A robot's knee is steered by a thin rod, and the rod needs a fixed pivot on the nose of the leg's lifting servo. This part provides it. 60 a year.

Datum: the servo's level output axis, at mid-width of the leg.

- Servo: 24 mm high, from 13.5 mm right to 10.5 mm left, its nose 9 mm ahead and rounded 9 mm. Recesses above and below, 4.2 mm deep, run from 4 to 15.2 mm behind the axis. A plug sits in the upper one, from 5 mm behind the axis and 0.5 mm under the servo's face. The horn, 18 mm across, is on the left.
- Pivot: 14.5 mm ahead, 1 mm up, on a 2.99 mm pin. The rod's eye is 3 mm thick and 6.2 mm across.
- Rod force: 26 N, push or pull. As the leg moves, the rod points from 84° down to 63° up.
- A fork straddles the servo and swings from 47° down to 63° up. Its arms lie 11 to 16 mm left and 11.5 to 18 mm right; they must pass. It slides on from the front, 1.6 mm to the left, and is then pressed right on to the horn; a 5 mm pin on the axis follows from the right.
- A 40 × 4 mm O-ring round the servo has to take knocks.
- It goes on from the front, by hand, without screws.

The rod pulls forward, so the part must grip the servo from behind its nose. I print it in resin, standing on its wheel. The two lugs are reamed in line for the pin.

A strap about 2 mm thick wraps the nose. Its middle is freed by slits into two fingers, 9 mm wide, that hook 0.6 mm into the recesses above and below. The hooks lie in line with the lugs, so a level 26 N pull runs straight back: 13 N on 0.6 × 9 mm is 2.4 MPa. A steep pull tips the part instead: 26 N × 14.5 mm, held over the 14.7 mm in height between one hook and the far end of the nose's flat, puts about 26 N on that hook. That is 4.8 MPa, still about a tenth of the resin's strength. Push is taken by two crush ribs round the nose. The hooks have 0.3 mm to spare, so they snap in by thumb even in a small print; the price is about that much end play.

The lugs leave 3.4 mm for the 3 mm eye and flare into the strap.

Behind them a wheel 42 mm across carries the O-ring, clear of the servo's corners. The wheel is cut away for the horn, and for the fork's arms at the ends of their swing.

The model, in CadQuery:

```python
"""Servo mount. Built round the pitch axis: a wheel round the servo, and a strap over its nose with the rod's lugs and two hooked fingers."""

import math
import cadquery as cq

FEMUR = 46  # pitch axis to knee
NOSE_PIVOT = (14.5, 1)  # the rod's fixed pivot, ahead of and above the pitch axis
DROOP = 2  # the femur, which is the fork on the servo, hangs so many degrees below level at pitch 0
PITCH_RANGE = (-65, 45)
SLIP = 0.15  # a side, printed pocket round a bought part
FREE = 0.3  # between faces that move past each other
UNREAMED = 0.04  # seats that are reamed are drawn so much small, and print 0.1 to 0.2 smaller still
CRUSH, RIB_R = 0.04, 0.4  # a rib's round crest is drawn so far into what it grips, and crushes by the print's error
HOOK = 0.6  # how far a snap hook reaches behind its edge
STUD_H = 1.5
SHIFT = STUD_H + 0.1  # the fork slides on so far to the left, and is then pressed on to the horn
HOOK_SPARE = 0.3  # the hooks snap in so far before the mount is home on its ribs
SERVO_W, SERVO_HALF = 24, 13.5
SERVO_NOSE, SERVO_TAIL = 9, 27
CASE_TOP = 10.5
HORN_D = 18
RECESS_X = (-15.2, -4)
LARGE_RING = (40, 4)
STRETCH = 0.3  # the groove's root stands so far outside the ring's bore, which keeps the ring stretched
WHEEL_R, WHEEL_BORE_R, WHEEL_W, WHEEL_WEB, WHEEL_BLEND = 21, 18.8, 6.5, 2.5, 1.4
OUTER_WHEEL_X = -5
CHEEK_TOP = 18
STRAP_T, STRAP_Y = 2.1, (-12.6, 9.6)
STRAP_RIB_Y = (-9, 7.3)  # crush ribs round the servo's nose
FINGER_SLIT, FINGER_ROOT = 0.5, 8  # two slits free the strap's middle as hooked fingers
FINGER_DRAW = 12  # degrees by which their hooks slope, to follow the fingers' swing
LUG_R, LUG_W, LUG_SPREAD, LUG_EDGE, LUG_BLEND = 3.4, 9, 22, 0.8, 1.2
HORN_HUB_R, HORN_ARM_Y = 8.4, 16
IDLER_HUB_R, IDLER_ARM_Y = 4.6, -CHEEK_TOP
ARM_BEND = 8
ARM_H = 7.6
COLLAR_AT = (22.5, 0, -2)
ROD_T = 3
PIN_HEAD_D = 4.2
PIN_SEAT_D = 2.97
IDLER_D = 5


def block(xs, ys, zs):
    """A box between two x, two y and two z."""
    spans = (xs, ys, zs)
    return cq.Workplane("XY").box(*(abs(b - a) for a, b in spans)).translate(tuple(sum(span) / 2 for span in spans))


def both(half):
    return (-half, half)


def side_view(y):
    """A workplane at y, with x along X and y along Z, that extrudes towards -Y."""
    return cq.Workplane("XZ", origin=(0, y, 0))


def groove(x, ring):
    bore, cord = ring
    return (
        cq.Workplane("XY", origin=(x, 0, 0))
        .moveTo(0, bore / 2 + STRETCH + cord / 2)
        .circle(cord / 2)
        .revolve(360, (0, 0, 0), (1, 0, 0))
    )


def wheel(x):
    """The rim and the dished web that carry a large ring."""
    rim = (
        cq.Workplane("YZ", origin=(x - WHEEL_W / 2, 0, 0))
        .circle(WHEEL_R)
        .circle(WHEEL_BORE_R)
        .extrude(WHEEL_W)
        .edges("%CIRCLE")
        .fillet(0.5)
    )
    web = cq.Workplane("YZ", origin=(x - WHEEL_WEB / 2, 0, 0)).circle(WHEEL_BORE_R + 0.5).extrude(WHEEL_WEB)
    return (
        rim.union(web)
        .edges("%CIRCLE")
        .filter(lambda e: abs(e.Center().x - x) < WHEEL_WEB)
        .fillet(WHEEL_BLEND)
    )


def servo_block(offset, tail, ys):
    return (
        block((-tail, SERVO_NOSE + offset), ys, both(SERVO_W / 2 + offset))
        .edges("|Y and >X")
        .fillet(SERVO_NOSE + offset)
    )


def femur_arm(hub_r, root, y0, y1):
    """A femur arm: its hub, and a bar that tapers to the collar."""
    end = COLLAR_AT[0]
    bar = (
        side_view(y1)
        .polyline([(0, -root), (18, -ARM_H / 2), (end, -ARM_H / 2), (end, ARM_H / 2), (18, ARM_H / 2), (0, root)])
        .close()
        .extrude(y1 - y0)
    )
    return (
        side_view(y1)
        .circle(hub_r)
        .extrude(y1 - y0)
        .union(bar)
        .edges("|Y")
        .filter(lambda e: 1 < e.Center().x < end - 1)
        .fillet(ARM_BEND)
    )


HORN_ARM, IDLER_ARM = (HORN_HUB_R, 7.2), (IDLER_HUB_R, 4)


def strap_rib(y):
    """A crush rib that runs round the servo's nose, from one plug recess to the other."""
    r = SERVO_NOSE + RIB_R - CRUSH
    z = SERVO_W / 2 - SERVO_NOSE + r
    path = (
        side_view(y)
        .moveTo(RECESS_X[1], z)
        .lineTo(0, z)
        .tangentArcPoint((r, z - r), relative=False)
        .lineTo(r, r - z)
        .tangentArcPoint((0, -z), relative=False)
        .lineTo(RECESS_X[1], -z)
    )
    return cq.Workplane("YZ", origin=(RECESS_X[1], y, z)).circle(RIB_R).sweep(path)


def nose_lugs():
    """Both lugs as one block, whose flanks spread from the round of the pivot into the strap."""
    x, z = NOSE_PIVOT
    root, spread = SERVO_NOSE - 1 - x, math.radians(LUG_SPREAD)
    tip = LUG_R / math.sin(spread)
    half = (tip - root) * math.tan(spread)
    return (
        side_view(LUG_W / 2)
        .polyline([(x + tip, z), (x + root, z + half), (x + root, z - half)])
        .close()
        .extrude(LUG_W)
        .edges("|Y and >X")
        .fillet(LUG_R)
        .faces("|Y")
        .edges()
        .filter(lambda e: e.Center().x > SERVO_NOSE)
        .fillet(LUG_EDGE)
    )


side = SERVO_W / 2 + SLIP
mount = (
    servo_block(STRAP_T, -OUTER_WHEEL_X, STRAP_Y)
    .faces("|Y")
    .edges()
    .filter(lambda e: e.Center().x > OUTER_WHEEL_X + 0.1)
    .fillet(1.5)
)

# The lugs, blended into the strap where they meet it
lug_foot = cq.selectors.BoxSelector(
    (SERVO_NOSE, -LUG_W / 2 - 0.5, -SERVO_W / 2),
    (SERVO_NOSE + STRAP_T + 0.5, LUG_W / 2 + 0.5, SERVO_W / 2),
)
mount = mount.union(nose_lugs()).edges(lug_foot).fillet(LUG_BLEND)
rod_slot = block((0, FEMUR), both(ROD_T / 2 + 0.2), both(SERVO_W / 2)).cut(
    servo_block(STRAP_T, -OUTER_WHEEL_X, STRAP_Y)
)
mount = mount.cut(rod_slot)

mount = mount.union(wheel(OUTER_WHEEL_X))
mount = mount.cut(servo_block(SLIP, SERVO_TAIL, (-SERVO_HALF - SLIP, CASE_TOP + SLIP)))
for y in STRAP_RIB_Y:
    mount = mount.union(strap_rib(y))

# Room for the horn, and for both arms of the femur at the ends of their swing and on their way in, with the mount home or on its hooks
horn_r = HORN_D / 2 + FREE
mount = mount.cut(
    side_view(CASE_TOP)
    .moveTo(-SERVO_TAIL, -horn_r)
    .lineTo(0, -horn_r)
    .threePointArc((horn_r, 0), (0, horn_r))
    .lineTo(-SERVO_TAIL, horn_r)
    .close()
    .extrude(CASE_TOP - SERVO_HALF - FREE)
)
swing = (-PITCH_RANGE[0], 30, 0, -PITCH_RANGE[1])
for (hub_r, root), y0, y1, angles in (
    (HORN_ARM, SERVO_HALF - 3, HORN_ARM_Y + FREE, swing),
    (HORN_ARM, HORN_ARM_Y, HORN_ARM_Y + SHIFT + SLIP, (0,)),
    (IDLER_ARM, IDLER_ARM_Y - FREE, -SERVO_HALF, swing),
):
    arm = femur_arm(hub_r + FREE, root + FREE + 0.1, y0, y1)
    room = cq.Workplane("XY")
    for angle in angles:
        room = room.union(arm.rotate((0, 0, 0), (0, -1, 0), angle - DROOP))
    room = room.union(room.translate((-HOOK_SPARE, 0, 0)))
    mount = mount.cut(room)
mount = mount.cut(side_view(-SERVO_HALF).circle(IDLER_D / 2 + FREE).extrude(WHEEL_R))  # the idler pin's way in
mount = mount.cut(groove(OUTER_WHEEL_X, LARGE_RING))

# The fingers lead the rod's pull from the lugs straight into the servo's plug recesses
outside, tip, draw = SERVO_W / 2 + STRAP_T, OUTER_WHEEL_X - WHEEL_WEB / 2, math.tan(math.radians(FINGER_DRAW))
heel, catch = RECESS_X[1] - HOOK_SPARE + SLIP * draw, RECESS_X[1] - HOOK_SPARE - HOOK * draw
mount = mount.cut(block((tip, 0), both(LUG_W / 2 + FINGER_SLIT), both(outside + HOOK + FREE)))
finger = [
    (0, side),
    (0, outside),
    (tip, outside),
    (tip, side + 0.3),
    (catch - 0.3, SERVO_W / 2 - HOOK),
    (catch, SERVO_W / 2 - HOOK),
    (heel, side),
]
for s in (-1, 1):
    mount = mount.cut(block((0, FINGER_ROOT), (s * LUG_W / 2, s * (LUG_W / 2 + FINGER_SLIT)), both(outside)))
    mount = mount.union(side_view(LUG_W / 2).polyline([(x, s * z) for x, z in finger]).close().extrude(LUG_W))

# Reamed for a pivot pin, and countersunk for its head
for plane, y in (("XZ", -LUG_W / 2), ("ZX", LUG_W / 2)):
    mount = (
        mount.copyWorkplane(cq.Workplane(plane, origin=(NOSE_PIVOT[0], y, NOSE_PIVOT[1])))
        .pushPoints([(0, 0)])
        .cskHole(PIN_SEAT_D - UNREAMED, PIN_HEAD_D, 90, depth=LUG_W / 2)
    )

result = mount
```
